- Holds an anti-tip roller behind a 116 kg delivery robot; the roller catches the robot when its nose lifts or it drops off a kerb.
- Datum: the rear edge of a 3 mm steel chassis plate, and the ground.
- The plate's edge is straight from 122 to 307 mm above ground, and the plate is solid for 40 mm ahead of it. The arm joins its outer face.
- Roller axis: 149 mm behind the edge, 127.5 mm above ground. Roller 75 mm across and 24 wide, on a 16 mm shoulder screw, its shoulder 25 mm long and its M12 thread 10.
- Inboard, a battery tray slides out rearward, 7 mm inside the plate's outer face.
- Worst landing: 5.4 kN upward at the roller (estimate).
- Outdoors, road spray.
- 100 a year.

The load stands 149 mm behind the plate, so I want depth at the root rather than thickness. An 8 mm S355 plate, laser cut, tapers from 138 mm high on the plate to 24 at its tip. A triangular window turns it into two struts. At the plate's edge their middles lie 105 mm apart, so each carries 5.4 x 149 / 105 = 7.7 kN along the robot, under 50 MPa.

The roller's middle stands 16.5 mm outside the arm's middle. That twists the solid part ahead of the roller with 89 N m, about 128 MPa of shear beside the screw, where the plate is 38 mm high; S355 yields in shear at 205. The struts take the twist on as 89 / 0.105 = 850 N sideways on each. Over the upper one's free 98 mm that gives 42 N m at its ends, about 160 MPa on top of the 50. That makes 210 of 355 MPa, and a thinner plate would feel it first.

The arm laps the chassis plate by 30 mm, inside its solid strip, for welding all round. The roller's screw threads straight into the 8 mm, and its end stands out only 2 mm inboard, clear of the tray. The corners are rounded, up to 14 mm at the free end, where people pass. The laser leaves the cut edges square, and at ankle height these could cut skin however round the corners are. So outline and window are broken by 0.3 mm on both faces, before the arm is welded and painted.

The part in build123d (millimetres):

```python
"""Roller arm. Welded on the tail of a chassis plate; it carries an anti-tip roller.

x runs rearward from the middle of the rear axle and y up from the ground; the plate's rear edge lies at x = 125 (TUB_REAR).
The corners below name these two y and z, as on the robot.
"""

import math
from build123d import *

TUB_REAR = 125
ROLLER_D, ROLLER_CLEAR = 75, 90  # the anti-tip rollers land when the nose has risen 20 degrees, and leave the drive wheels on the ground below a 100 step
ROLLER = (274, ROLLER_CLEAR + ROLLER_D / 2)
ROLLER_THREAD = 12
ARM_T = 8
EDGE_BREAK = 0.3  # chamfer on the cut edges, made before welding and painting


def outline(corners):
    """A face through corners (u, v) or (u, v, radius)."""
    area = sum(a[0] * b[1] - b[0] * a[1] for a, b in zip(corners, [*corners[1:], corners[0]]))
    corners = list(corners if area > 0 else reversed(corners))
    points, turns = [Vector(*c[:2]) for c in corners], []
    for k, (corner, here) in enumerate(zip(corners, points)):
        if len(corner) < 3 or not corner[2]:
            turns.append([here])
            continue
        back, on = (points[k - 1] - here).normalized(), (points[(k + 1) % len(points)] - here).normalized()
        half, r = math.radians(back.get_angle(on)) / 2, corner[2]
        turns.append([here + back * r / math.tan(half), here + (back + on).normalized() * (r / math.sin(half) - r), here + on * r / math.tan(half)])
    edges = []
    for turn, following in zip(turns, [*turns[1:], turns[0]]):
        if len(turn) == 3:
            edges.append(Edge.make_three_point_arc(*turn))
        if (following[0] - turn[-1]).length > 1e-6:
            edges.append(Edge.make_line(turn[-1], following[0]))
    return Face(Wire(edges))


def slab(face, z0, z1, plane=Plane.XY):
    """A sketch extruded from z0 to z1 over a plane."""
    with BuildPart(mode=Mode.PRIVATE) as part:
        with BuildSketch(plane.offset(min(z0, z1))):
            add(face)
        extrude(amount=abs(z1 - z0), dir=plane.z_dir)
    return part.part


def pierced(face, holes=(), windows=()):
    """A sketch less its round holes (d, places) and its windows."""
    with BuildSketch(mode=Mode.PRIVATE) as sketch:
        add(face)
        for d, places in holes:
            with Locations(*places):
                Circle(d / 2, mode=Mode.SUBTRACT)
        for opening in windows:
            add(opening, mode=Mode.SUBTRACT)
    return sketch.sketch.face()


drilled = True

y, z = ROLLER
corners = [(TUB_REAR - 30, 120, 5), (y + 15, z - 18, 14), (y + 15, z + 6, 14), (TUB_REAR - 12, 258, 10), (TUB_REAR - 30, 258, 5)]
with BuildPart() as part:
    add(slab(pierced(outline(corners), [(ROLLER_THREAD, [ROLLER])] * drilled, [outline([(TUB_REAR - 14, 140, 6), (y - 45, z + 15, 12), (TUB_REAR - 14, 230, 6)])]), 0, ARM_T))
    # all but the thread's mouth, on which the screw's shoulder stands: its edges are closed circles
    chamfer([e for e in part.edges().filter_by(Axis.Z, reverse=True) if (e @ 1 - e @ 0).length > 0.01], EDGE_BREAK)

result = part.part
```
